- Holds a sheet-metal guard at its distance from a machine plate, round a large gear. Four posts for each guard.
- The guard's face is 3 mm mild steel, and the post may be welded to it. The machine plate is parallel, 61 mm away.
- Post centres lie 360 mm from the gear's axis. The gear's teeth reach a radius of 342 mm, and the guard's rim begins at 372 mm.
- M8 screws come through the machine plate at the post centres and stand 15 mm out of it.
- The guard comes off for inspection, once the plate that turns in front of it is off. The gear is greased through nipples in the machine plate, with the guard in place.
- Load: a knock of 500 N sideways on the guard, shared by the four.
- Indoors, with welding dust. Eighty posts a year.

The post is a spacer with a thread, so a piece of round bar sawn to 61 mm is enough. S235 welds cleanly to the guard's sheet.

The rim limits the diameter to 24 mm. I take 16 mm: it leaves 4 mm to the rim for the weld and 10 mm to the gear's teeth, with 4 mm of wall round an M8 thread. Strength hardly matters. A quarter of the knock makes 125 N × 61 mm = 7.6 N m, or 20 MPa in the threaded section.

The thread is in the end away from the guard's face. The screws then go in from the open side of the machine plate, and nothing shows on the front. It is 22 mm deep, which leaves 7 mm beyond the screw for chips and paint.

The part in build123d (millimetres):

```python
"""Guard post."""

from functools import cache
from build123d import *

PLATE, SHEET = 25, 3
FRONT_X = 149
FACE_T = 30
GUARD_GAP = 3
GUARD_POST = (16, 22)
END_T = 25
DOCK_GAP = 2
FACE_X = END_T + DOCK_GAP + PLATE
FACE_REAR = FACE_X + FACE_T
GUARD_X = FACE_REAR + GUARD_GAP
BOTTOM = (Align.CENTER, Align.CENTER, Align.MIN)
GUARD_W = FRONT_X - GUARD_X - SHEET


@cache
def make_guard_post():
    with BuildPart() as post:
        Cylinder(GUARD_POST[0] / 2, GUARD_W, align=BOTTOM)
        with Locations((0, 0, GUARD_W)):
            Hole(8 / 2, GUARD_POST[1])
    return post.part


result = make_guard_post()
```
